Under a draw-out circuit breaker, a sliding rack turns a pinion on a cross shaft. The teeth push the rack upward, and something must hold it in mesh. All distances are from the shaft's axis.

- The rack is 20 mm wide, centred, and runs fore and aft above the pinion. Its back is 24.5 mm up.
- The breaker's underside passes 27 mm up.
- The floor sheet lies 25.5 mm down. It has M4 threads 24 mm behind the axis, 38 to each side.
- The shaft is 22 mm thick and runs right across. The pinion and its hub occupy 22 mm to the left and 10 to the right, up to 19.5 mm in radius.
- The part goes in from above, after shaft and rack.
- Uplift, straight above the axis: 590 x tan 20° = 215 N.
- Greased sliding, rarely used; 2,000 a year.

Only 2.5 mm lies between the rack's back and the breaker, so the keeper has to be thin sheet there. A bent hat of 1.5 mm DC01 leaves 0.15 mm for the rack to slide and 0.85 mm under the breaker. Sheet of 2 mm would leave only 0.35 mm.

- Its walls stand 28 mm to each side, clear of pinion and hub.
- The roof runs from 12 mm ahead of the axis to 40 behind, so it covers the point where the teeth push.
- The shaft is in the way of full-length walls. They are cut away up to 13 mm above its axis, and the feet stand only behind it. The keeper can then be lowered over the fitted shaft.
- The uplift so acts ahead of the screws and levers on the feet's rear edge: 215 x 40/16 = 538 N, or 269 N for each M4 screw.
- It is laser-cut and phosphated, which holds grease.

The model, in FreeCAD:

```python
"""Rack keeper. Reaches over the cross shaft and holds the rack in mesh.
x = 0 is the middle, y runs rearward and z up; the shaft's axis lies at y = 232, z = 31."""

from math import sqrt

import FreeCAD as App
import Part
from FreeCAD import Vector

SIDES = (-1, 1)  # left, right
BASE_Z, BASE_T = 3, 2.5
BASE_TOP = BASE_Z + BASE_T
CROSS_SHAFT = (232, 31)
RACK_MODULE, PINION_TEETH = 1.5, 24
PINION_R = RACK_MODULE * PINION_TEETH / 2
RACK_Z, RACK_T = CROSS_SHAFT[1] + PINION_R - RACK_MODULE, 8
KEEPER_X, KEEPER_Y, KEEPER_T, KEEPER_SCREWS = 28, (220, 272), 1.5, [(s * 38, 256) for s in SIDES]


def outline(y, *points):
    """A right-angled polygon in (x, z) whose corners are rounded by a point's third number."""
    corners = [Vector(p[0], y, p[1]) for p in points]
    edges = []
    start = corners[0]
    for i in range(1, len(points)):
        corner = corners[i]
        if len(points[i]) < 3:
            edges.append(Part.LineSegment(start, corner).toShape())
            start = corner
            continue
        r = points[i][2]
        back = (corners[i - 1] - corner).normalize()
        ahead = (corners[(i + 1) % len(corners)] - corner).normalize()
        a, b = corner + back * r, corner + ahead * r
        middle = corner + (back + ahead) * (r * (1 - sqrt(0.5)))
        edges.append(Part.LineSegment(start, a).toShape())
        edges.append(Part.Arc(a, middle, b).toShape())
        start = b
    edges.append(Part.LineSegment(start, corners[0]).toShape())
    return Part.Face(Part.Wire(edges))


(front, rear), x, t = KEEPER_Y, KEEPER_X, KEEPER_T
sole, roof, toe = BASE_TOP + t / 2, RACK_Z + RACK_T + 0.15 + t / 2, KEEPER_SCREWS[1][0] + 7

# The section of a sheet bent along its middle line; the inner radius is one thickness
h = t / 2
section = outline(
    front,
    (-toe, sole + h),
    (-x - h, sole + h, t),
    (-x - h, roof + h, 2 * t),
    (x + h, roof + h, 2 * t),
    (x + h, sole + h, t),
    (toe, sole + h),
    (toe, sole - h),
    (x - h, sole - h, 2 * t),
    (x - h, roof - h, t),
    (-x + h, roof - h, t),
    (-x + h, sole - h, 2 * t),
    (-toe, sole - h),
)
keeper = section.extrude(Vector(0, rear - front, 0))

shaft_room = Part.makeBox(
    2 * toe, CROSS_SHAFT[0] + 14 - (front - 10), CROSS_SHAFT[1] + 13 + 10, Vector(-toe, front - 10, -10)
)
shaft_room = shaft_room.makeFillet(8, [e for e in shaft_room.Edges if e.BoundBox.XLength > toe])
keeper = keeper.cut(shaft_room)

for sx, sy in KEEPER_SCREWS:
    keeper = keeper.cut(Part.makeCylinder(4.5 / 2, t, Vector(sx, sy, BASE_TOP)))

result = keeper.removeSplitter()
Part.show(result)
```
